On the shaft of a 1,500 W flange motor sits the hub that turns a rubber coupling disc, which in turn drives a vane pump. All lengths count from the motor's flange face: the shaft is 24 mm in diameter and 50 mm long, with an 8 x 7 mm key from 5 to 45 mm that stands 3 mm proud, and the 12 mm thick disc fills the space from 41 to 53 mm, taking three 10 mm pins on a 58 mm circle. The torque is 9.9 N m at 1,450 rpm, the hub must enter a 130 mm hole together with the motor, and the pump works build 400 machines a year.

Torque comes in through a key and goes out through three pins, so the part is a hub with a flange. It is turned from aluminium bar, then broached and drilled; so plain a shape needs no casting pattern.

The hub is 40 mm long. Its flange face therefore stops 1 mm short of the rubber disc, which stays free endwise. The key presses with 9,900 / 12 = 825 N on about 3 x 31 mm, or 9 N/mm², which is low for this alloy. A hub diameter of 46 mm leaves 7.7 mm of metal over the keyway, enough thread for an M6 set screw that bears on the key and stops the hub creeping along the shaft.

The flange is 78 mm across and 14 mm thick. Each pin carries 9,900 / 29 / 3 = 114 N and is held over the full 14 mm. The pin holes go right through and lie 1 mm clear of the hub.

The part in FreeCAD (millimetres):

```python
"""Coupling half. z = 0 is the flange's face toward the rubber disc, 40 mm from the motor's flange face; z runs toward the motor."""

import FreeCAD as App
import Part
from FreeCAD import Vector
import math

MOTOR_KEY = (8, 7, 40, 4)
KEY_PLAY = 0.3
COUPLING_D, COUPLING_T, COUPLING_HUB, COUPLING_L, SET_SCREW_Z = 78, 14, 46, 40, 27
PIN_D = 10
PIN_R = 29
MOTOR_SHAFT = (24, 50)


def around(r, angle):
    return r * math.sin(math.radians(angle)), r * math.cos(math.radians(angle))


def circle(r, angles):
    return [around(r, 90 - a) for a in angles]


PINS = circle(PIN_R, (60, 180, 300))
X = Vector(1, 0, 0)
Z = Vector(0, 0, 1)


def at_z(z, places):
    return [Vector(x, y, z) for x, y in places]


def rods(places, way, d, length):
    return [Part.makeCylinder(d / 2, length, p, way) for p in places]


def keyway_top(bore, key):
    return bore / 2 + key[1] - key[3] + KEY_PLAY


def keyed_bore(bore, key, length):
    keyway = Part.makeBox(keyway_top(bore, key), key[0], length, Vector(0, -key[0] / 2, 0))
    return Part.makeCylinder(bore / 2, length).fuse(keyway)


flange = Part.makeCylinder(COUPLING_D / 2, COUPLING_T)
hub = Part.makeCylinder(COUPLING_HUB / 2, COUPLING_L - COUPLING_T, Vector(0, 0, COUPLING_T))
hub = hub.makeFillet(1, [e for e in hub.Edges if e.CenterOfMass.z > COUPLING_L - 0.01])

half = flange.fuse(hub).removeSplitter()
half = half.cut(keyed_bore(MOTOR_SHAFT[0], MOTOR_KEY, COUPLING_L))
half = half.cut(rods(at_z(0, PINS), Z, PIN_D, COUPLING_T))
half = half.cut(rods([Vector(0, 0, SET_SCREW_Z)], X, 6, COUPLING_HUB))

result = half.removeSplitter()
Part.show(result)
```
